An avionics deck stands on four posts above the hub of a drone, so four are needed a year. The deck is 2 mm thick and its underside lies 49.5 mm above the hub's top face. An M3 bolt comes up through the hub and reaches 5 mm into the post; an M3 x 8 screw comes down through the deck. Deck and radios weigh about 0.15 kg and see 11 g in a hard landing, from any side. Other modules leave a radius of 8 mm free round the post's axis. It works outdoors.

The load is small: 0.15 kg at 11 g is 16 N, or 4 N a post. At a height of 49.5 mm that bends a 6 mm bar with less than 10 MPa. So the shaft is 6 mm, which leaves 1.5 mm of wall round the M3 thread at the top.

What needs more is the seat. A 6 mm end would rock on the hub, so the lower 11 mm is a foot of 12 mm diameter, inside the free radius of 8. A short cone leads from foot to shaft.

Both threads are blind, 7 mm deep below and 8 mm above, each with 2 mm more of core hole, so neither screw bottoms. The part is round throughout and is turned from 6061-T6 bar, with small chamfers at both ends.

CAD program (CadQuery, mm):

```python
"""Deck post."""

import cadquery as cq

PITCH = {3: 0.5, 4: 0.7, 5: 0.8}
TAP_RUN_OUT = 2  # core hole beyond a blind thread
HUB_T = 2.5
LEAD_IN = 0.5
CLAMP_H = 15
HUB_TOP = CLAMP_H + HUB_T
DECK_Z = 67
POST_D, POST_FOOT = 6, 12

POST_L = DECK_Z - HUB_TOP
POST_OUTSIDE = [(POST_D / 2 - 0.3, POST_L), (POST_D / 2, POST_L - 0.3), (POST_D / 2, POST_FOOT + 2), (POST_FOOT / 2, POST_FOOT - 1)]
POST_BORES = [(0, 1, 3, 7), (POST_L, -1, 3, 8)]  # z, direction along Z, thread diameter, thread depth

post = (
    cq.Workplane("XZ")
    .polyline([(0, POST_L), *POST_OUTSIDE, (POST_FOOT / 2, LEAD_IN), (POST_FOOT / 2 - LEAD_IN, 0), (0, 0)])
    .close()
    .revolve(360, (0, 0, 0), (0, 1, 0))
)

for z, along, d, depth in POST_BORES:
    end = cq.Workplane("XY", origin=(0, 0, z))
    post = post.cut(end.circle(d / 2).extrude(along * depth))
    post = post.cut(end.circle((d - PITCH[d]) / 2).extrude(along * (depth + TAP_RUN_OUT)))

result = post
```
